- Backbone of a two-finger gripper: it holds a servo and the pivots of two cranks and two links.
- Datum: the wrist flange's centre, z outward, y across, x ahead. The frame's front face is x = -8.
- Adapter: seat at z = 45, x = -31 to -16, with two M3 threads at (x, y) = (-25, ±5.5). Its rim ends at z = 49.
- Servo in front, on 10 mm spacers: its axis is at (y, z) = (-14, 67), and an 18.2 mm horn passes through to the rear. Ear screws, M3, at y = -28.65 and 20.85, z = 62 and 72.
- Behind the frame, M3 shoulder screws with 3 mm of thread carry the second crank at (14, 67) and the links at (±6, 87).
- Loads: a 0.5 kg item at z = 138; servo stall 3.5 N m.
- 100 a year, damp air.

All pivots and servo screws lie in one plane, and the seat lies square to it. One sheet with one fold gives both: 5052-H32, which bends without cracking at an inner radius equal to its 3 mm thickness.

The thickness matches the shoulder screws' 3 mm of thread, so they need no nuts behind the servo. The seven M3 holes in the upright are drilled and tapped in a jig after folding. That holds the crank centres, on which the mesh of the cranks' teeth depends.

The neck above the fold is 21 mm wide. With the tool level, the item bends it by 4.9 N x 90 mm = 0.44 N m. On 21 x 3 mm that is 14 N/mm².

Above z = 54.5, clear of the adapter's rim, the plate widens to 59 mm to reach the servo's ears. It narrows again toward the link pivots. A 19 mm hole passes the horn with 0.4 mm a side.

The part in FreeCAD (millimetres):

```python
"""Gripper frame."""

import math

import FreeCAD as App
import Part
from FreeCAD import Vector

CLEAR = {2.5: 2.9, 3: 3.4, 4: 4.5, 5: 5.5, 6: 6.6, 8: 9}
FOOT_SEAT = 45
FOOT_HEEL = -32
FOOT_SCREWS = [(-25, -5.5), (-25, 5.5)]
GRIP_X = -8
GRIP_T = 3
CRANK_Y = 14
CRANK_Z = 67
LINK_Y = 6
LINK_DROP = 20
SERVO_EARS = [(x, y) for x in (-34.85, 14.65) for y in (-5, 5)]

XY = App.Placement()
XZ = App.Placement(Vector(0, 0, 0), App.Rotation(Vector(1, 0, 0), 90))
YZ = App.Placement(Vector(0, 0, 0), App.Rotation(Vector(1, 1, 1), 120))


def outline(points, plane=XY):
    """A closed face through points; a third number rounds that corner."""
    corners = [Vector(p[0], p[1], 0) for p in points]
    runs = []
    for i, p in enumerate(corners):
        r = points[i][2] if len(points[i]) > 2 else 0
        if not r:
            runs.append([p])
            continue
        a = (corners[i - 1] - p).normalize()
        b = (corners[(i + 1) % len(corners)] - p).normalize()
        half = a.getAngle(b) / 2
        setback = r / math.tan(half)
        middle = p + (a + b).normalize() * (r / math.sin(half) - r)
        runs.append([p + a * setback, middle, p + b * setback])

    edges = []
    for run, following in zip(runs, runs[1:] + runs[:1]):
        if len(run) == 3:
            edges.append(Part.Arc(*run).toShape())
        edges.append(Part.LineSegment(run[-1], following[0]).toShape())
    face = Part.Face(Part.Wire(edges))
    face.Placement = plane
    return face


def drill(points, d, z0, z1, plane=XY):
    """Holes of diameter d at points of plane, between two levels over it."""
    axis = plane.Rotation.multVec(Vector(0, 0, 1))
    return [Part.makeCylinder(d / 2, z1 - z0, plane.multVec(Vector(x, y, z0)), axis) for x, y in points]


EAR_SCREWS = [(-CRANK_Y - x, CRANK_Z + y) for x, y in SERVO_EARS]
FRAME_PIVOTS = [(CRANK_Y, CRANK_Z)] + [(s * LINK_Y, CRANK_Z + LINK_DROP) for s in (-1, 1)]


def make_gripper_frame():
    top, low = CRANK_Z - 12.5, CRANK_Z + LINK_DROP + 4.5

    # bent foot
    foot = outline([
        (FOOT_HEEL, FOOT_SEAT),
        (GRIP_X, FOOT_SEAT, 2 * GRIP_T),
        (GRIP_X, top + 1),
        (GRIP_X - GRIP_T, top + 1),
        (GRIP_X - GRIP_T, FOOT_SEAT + GRIP_T, GRIP_T),
        (FOOT_HEEL, FOOT_SEAT + GRIP_T),
    ], XZ)
    foot.translate(Vector(0, -10.5, 0))
    foot = foot.extrude(Vector(0, 21, 0))

    # upright plate
    plate = outline([
        (-33, top, 3),
        (26, top, 3),
        (26, CRANK_Z + 10, 3),
        (10, low, 4),
        (-10, low, 4),
        (-33, CRANK_Z + 11, 3),
    ], YZ)
    plate.translate(Vector(GRIP_X - GRIP_T, 0, 0))
    plate = plate.extrude(Vector(GRIP_T, 0, 0))

    frame = foot.fuse(plate).removeSplitter()

    through = (GRIP_X - GRIP_T, GRIP_X, YZ)
    holes = drill([(-CRANK_Y, CRANK_Z)], 19, *through)
    holes += drill(EAR_SCREWS + FRAME_PIVOTS, 3, *through)
    holes += drill(FOOT_SCREWS, CLEAR[3], FOOT_SEAT, FOOT_SEAT + GRIP_T)
    return frame.cut(holes)


result = make_gripper_frame()
Part.show(result)
```
